- Closes one end of a linear axis and carries the belt pulley. 600 a year.
- Datum: rail end (x = 0), rail underside (z = 0), middle plane (y = 0).
- Rail: M5 threads at (y, z) = (±9, 41.5) and (0, 9.4). 10 mm rods stand 3 mm out at (±22.5, 49.5). Each flank has slots for square nuts, M3 at z = 35.6 and M5 at z = 5.8, and a hollow 15 mm wide and 1.1 mm deep at z = 18.5.
- Pulley axis at x = 37, z = 36. Flanged pulley 41.4 mm across, 28 mm wide; it must go in from the side. The 25 mm belt leaves toward the rail at z = 16 and 56 and pulls with 480 N.
- Round bearing covers on both sides, outer faces at y = ±30: flange 53.8 x 7 mm, spigot 41.97 mm, five M4 screws on a 54 mm circle.
- Motor bracket on either side: M5 on a 47.14 mm square about the axis. Lugs 53.97 mm across and 1.5 mm high centre it in the recess round the bearing cover, whose flange is cut down 4.2 mm between the screws to let them in.
- Rubber bumper stems, 5.3 x 7 mm, at (±22, 62.5) facing the rail.
- End cover: M4 at (±23, 6) and (±23, 54).

Both bearing covers must line up, so their seats are bored in one setting through a solid block. It is milled from 6061-T6, 69 x 60 x 67 mm.

The 42 mm side bores pass the 41.4 mm flanges, so the pulley goes in complete. Round them, 54 mm recesses 7 mm deep sink the covers flush. The cavity is 30 mm wide, 1 mm clear on each side of the pulley, and is milled from the open far end. A key reaches the three rail screws through it.

The 9 mm wall at the rail takes the belt's pull. It has two 29 x 6.5 mm belt slots and 10.5 mm sockets, 4 mm deep, which fit over the rods' ends. The 15 mm side walls take the bracket's M5 threads.

The bumper holes are 5 mm wide and 10 mm deep, because a squeezed rubber stem grows longer. Notches in the flanks let slot nuts into the rail.

The model, in FreeCAD:

```python
"""Lower housing."""

import FreeCAD as App
import Part
from FreeCAD import Vector
from math import cos, pi, radians, sin, tan

PITCH = {3: 0.5, 4: 0.7, 5: 0.8, 6: 1.0, 8: 1.25}
TAP_DRILL = {3: 2.5, 4: 3.3, 5: 4.2, 6: 5.0, 8: 6.8}
CLEARANCE = {3: 3.4, 4: 4.5, 5: 5.5, 6: 6.6}
COUNTERBORE = {3: 6.0, 4: 7.5, 5: 9.5, 6: 11.0}
DRILL_POINT = 140
EDGE = 0.3  # broken edges and the mouths of tapped holes
LEAD_IN = 0.5
BELT_PITCH, BELT_BACK, BELT_LAND = 5.0, 1.17, 0.57  # back and land lie so far from the cords
TOOTH_R, TOOTH_DROP = 1.49, 0.57  # the tip's centre lies so far under the land
NEMA_HOLES = 47.14
ROD_SOCKET = 4.0
SOCKET_PLAY = 0.5
COVER_SCREW = 4
END_THREAD = 7.2
BELT_SLOT_H, BELT_SLOT_R, BELT_SLOT_SIDE = 6.5, 2.5, 2.0
NOTCH_R, SCALLOP_R, SCALLOP_DEPTH = 1.5, 30.0, 1.1
STEM_HOLE = 10.0
HEAD_RELIEF = 0.2  # the covers' screw heads lie so far under the face, and so far clear of the housing

width = 60.0

# Rail
rod_d, rod_y, rod_z = 10.0, 22.5, 49.5
flank_z = 18.5
ports, port_screw = [(-9, 41.5), (9, 41.5), (0, 9.4)], 5

# Housing
housing_l, housing_h, housing_r, axis_x, axis_z = 69.0, 67.0, 2.0, 37.0, 36.0
wall, cavity_w, cavity_z, cavity_r = 9.0, 30.0, (5.0, 62.0), 6.5
grooves, groove_pitch, groove_w, groove_depth = 8, 4.3, 2.5, 1.2
notches = [(7.0, 32.6, 38.6, 4.0), (9.0, -2.0, 10.5, 5.5)]  # length, from z, to z, depth: the ways in for slot nuts
side_holes, side_screw, side_thread, side_lead = NEMA_HOLES, 5, 19.5, EDGE  # a key reaches the bracket's screws through the motor's holes
end_screws = [(23.0, 6.0), (23.0, 54.0)]
bumper_y, bumper_z, stem_d = 22.0, 62.5, 5.0

# Bearing cover
cover_d, cover_depth, cover_angles = 54.0, 7.0, (-90, -18, 54, 126, 198)
dish_depth = COVER_SCREW + HEAD_RELIEF
bore_d = 42.0

# Pulley, stub and belt
teeth, belt_w = 25, 25.0

pitch_r = teeth * BELT_PITCH / (2 * pi)
cover_screws = [(cover_d / 2 * cos(radians(a)), cover_d / 2 * sin(radians(a))) for a in cover_angles]


def block(low, high, along, radius):
    """A block between its limits, with its edges along one direction rounded."""
    size = high - low
    box = Part.makeBox(size.x, size.y, size.z, low)
    edges = [e for e in box.Edges if abs(e.tangentAt(e.FirstParameter).dot(along)) > 0.9]
    return box.makeFillet(radius, edges)


def pairs(points):
    return [(side * a, b) for a, b in points for side in (-1, 1)]


def fours(a, b):
    return [(-a, -b), (a, -b), (-a, b), (a, b)]


def bore(d, depth, at, into, lead=0.0):
    tools = [Part.makeCylinder(d / 2, depth, at, into)]
    if lead:
        tools.append(Part.makeCone(d / 2 + lead, d / 2, lead, at, into))
    return tools


def drilled_depth(size, thread):
    return thread + 3 * PITCH[size]


def drilled(d, depth, at, into):
    point = Part.makeCone(d / 2, 0, d / 2 / tan(radians(DRILL_POINT / 2)), at + into * depth, into)
    return bore(d, depth, at, into) + [point]


def tapped(size, thread, at, into, lead=EDGE):
    """A blind tapped hole, with the drill's run-on and point."""
    return bore(size, thread, at, into, lead) + drilled(TAP_DRILL[size], drilled_depth(size, thread), at, into)


def belt_slots():
    half, reach = belt_w / 2 + BELT_SLOT_SIDE, pitch_r - (TOOTH_DROP + TOOTH_R + BELT_LAND - BELT_BACK) / 2
    return [block(Vector(0, -half, z - BELT_SLOT_H / 2), Vector(wall, half, z + BELT_SLOT_H / 2), X, BELT_SLOT_R)
            for z in (axis_z - reach, axis_z + reach)]


def groove_places():
    return [(k - (grooves - 1) / 2) * groove_pitch for k in range(grooves)]


X, Y = Vector(1, 0, 0), Vector(0, 1, 0)
half = width / 2

part = Part.makeBox(housing_l, width, housing_h, Vector(0, -half, 0))
top_corners = [e for e in part.Edges
               if abs(e.CenterOfMass.z - housing_h) < 1e-6 and abs(abs(e.CenterOfMass.y) - half) < 1e-6]
part = part.makeFillet(housing_r, top_corners)

tools = []
for y in groove_places():
    tools.append(Part.makeBox(housing_l, groove_w, groove_depth, Vector(0, y - groove_w / 2, housing_h - groove_depth)))

# The open end
# The cavity's rounded edges run along the housing
tools.append(block(Vector(wall, -cavity_w / 2, cavity_z[0]), Vector(housing_l, cavity_w / 2, cavity_z[1]), X, cavity_r))
for y, z in pairs(end_screws):
    tools += tapped(COVER_SCREW, END_THREAD, Vector(housing_l, y, z), -X)

# The wall at the rail
tools += belt_slots()
for y, z in ports:
    tools += bore(CLEARANCE[port_screw], wall, Vector(0, y, z), X)
for y, z in pairs([(rod_y, rod_z)]):
    tools += bore(rod_d + SOCKET_PLAY, ROD_SOCKET, Vector(0, y, z), X, EDGE)
for y, z in pairs([(bumper_y, bumper_z)]):
    tools += bore(stem_d, STEM_HOLE, Vector(0, y, z), X, EDGE)

# The sides
for way in (-1, 1):
    into = Vector(0, -way, 0)
    centre = Vector(axis_x, way * half, axis_z)
    tools += bore(cover_d, cover_depth, centre, into)
    tools += bore(bore_d, half - cover_depth, centre + into * cover_depth, into, LEAD_IN)
    for a, b in fours(side_holes / 2, side_holes / 2):
        tools += bore(side_screw, side_thread, centre + Vector(a, 0, b), into, side_lead)
    for a, b in cover_screws:  # the heads straddle the seam and bear on the cover first
        at = centre + Vector(a, 0, b)
        tools += bore(COVER_SCREW, side_thread, at, into)
        tools += bore(CLEARANCE[COVER_SCREW], cover_depth, at, into)
        tools += bore(COUNTERBORE[COVER_SCREW], dish_depth + HEAD_RELIEF, at, into)
    for length, z0, z1, depth in notches:
        y0 = half - depth if way > 0 else -half
        tools.append(block(Vector(-length, y0, z0), Vector(length, y0 + depth, z1), Y, NOTCH_R))
    # runs the rail's hollow flank out
    tools.append(Part.makeSphere(SCALLOP_R, Vector(0, way * (half + SCALLOP_R - SCALLOP_DEPTH), flank_z)))

for tool in tools:
    part = part.cut(tool)

result = part.removeSplitter()
Part.show(result)
```
